In a compact servo this wheel drives the last pinion of the train, which shares its axis. Take as datum the pinion's shoulder, on which the wheel rests, with z upward.

Requirements:
- Seat on the pinion's ground, hardened spigot: 4.022 mm ± 0.004, 2.2 mm long. Carry 0.39 N m both ways without a key.
- Mesh with a hardened pinion of 12 teeth, module 0.3, 20 degrees, shift +0.5, at 7.05 mm centres; its teeth run from z = −0.2 to 2.2.
- Stall force on a tooth 78 N; about 340 rpm; greased.
- The output shaft, 6.3 mm across, stands 8.7 mm away on the other side.
- The spigot's end, not the wheel, must run against a bush at z = 2.25.
- Play in this mesh can be felt at the output, so keep it small.
- 3,000 pieces a year.

At 7.05 mm centres and module 0.3 the pair has 47 teeth, so this wheel gets 35. The shift of −0.5 matches the pinion and keeps the tip at 10.8 mm across. That passes the output shaft with 8.7 − 5.4 − 3.15 = 0.15 mm to spare.

The face is 2 mm wide. It lies wholly within the pinion's teeth and leaves the spigot 0.2 mm proud, so the spigot takes the thrust. With 78 N on such small teeth against a hardened partner, I choose 16MnCr5, hobbed and case-hardened. Only 0.01 mm comes off the teeth for backlash.

Hardening moves the bore, and the joint depends on a press of 0.022 mm, so the bore is ground to 4 mm afterwards. A 0.3 mm chamfer on the shoulder side leads the spigot in. The wheel is otherwise a flat disc: there is no height for a hub.

CAD program (CadQuery, mm):

```python
"""Third wheel, drawn upside down: its chamfered face at z = 2 is the one that rests on the pinion's shoulder."""

import math
import cadquery as cq

LEAD_IN = 0.3
MESH_3 = (0.3, 12, 35, 2)
PRESSURE_ANGLE = 20
BACKLASH = 0.01
SHIFT, TOPPING = 0.5, 0.1  # in modules: + on pinions and - on wheels; the pinions' tips are turned down for a land
WHEEL_3_BORE = 4


def polar(r, angle):
    return (r * math.cos(angle), r * math.sin(angle))


def tip_d(module, count, shift):
    return module * (count + 2 + 2 * shift - 2 * TOPPING * (shift > 0))


def teeth(module, count, shift, z=0, backlash=BACKLASH):
    """Outline of an involute spur gear with a tooth on +x."""
    pressure = math.radians(PRESSURE_ANGLE)
    pitch_r, tip_r = module * count / 2, tip_d(module, count, shift) / 2
    base_r, root_r = pitch_r * math.cos(pressure), pitch_r + (shift - 1.25) * module
    involute = lambda angle: math.tan(angle) - angle
    thick = module * (math.pi / 2 + 2 * shift * math.tan(pressure)) - backlash
    half = lambda r: thick / (2 * pitch_r) + involute(pressure) - involute(math.acos(min(base_r / r, 1)))
    foot_r = max(base_r, root_r)
    mid_r = foot_r + 0.4 * (tip_r - foot_r)
    step = math.tau / count
    outline = cq.Workplane("XY", origin=(0, 0, z)).moveTo(*polar(root_r, -half(foot_r)))
    for k in range(count):
        turn = k * step
        if foot_r > root_r:
            outline = outline.lineTo(*polar(foot_r, turn - half(foot_r)))
        outline = (
            outline.threePointArc(polar(mid_r, turn - half(mid_r)), polar(tip_r, turn - half(tip_r)))
            .threePointArc(polar(tip_r, turn), polar(tip_r, turn + half(tip_r)))
            .threePointArc(polar(mid_r, turn + half(mid_r)), polar(foot_r, turn + half(foot_r)))
        )
        if foot_r > root_r:
            outline = outline.lineTo(*polar(root_r, turn + half(foot_r)))
        outline = outline.threePointArc(
            polar(root_r, turn + step / 2), polar(root_r, turn + step - half(foot_r))
        )
    return outline.close()


mesh = MESH_3
bore = WHEEL_3_BORE
lead_in = LEAD_IN
backlash = BACKLASH

module, _, count, face = mesh
wheel = (
    teeth(module, count, -SHIFT, backlash=backlash)
    .extrude(face)
    .faces(">Z")
    .workplane(origin=(0, 0, face))
    .cskHole(bore, bore + 2 * lead_in, 90)
)

result = wheel
```
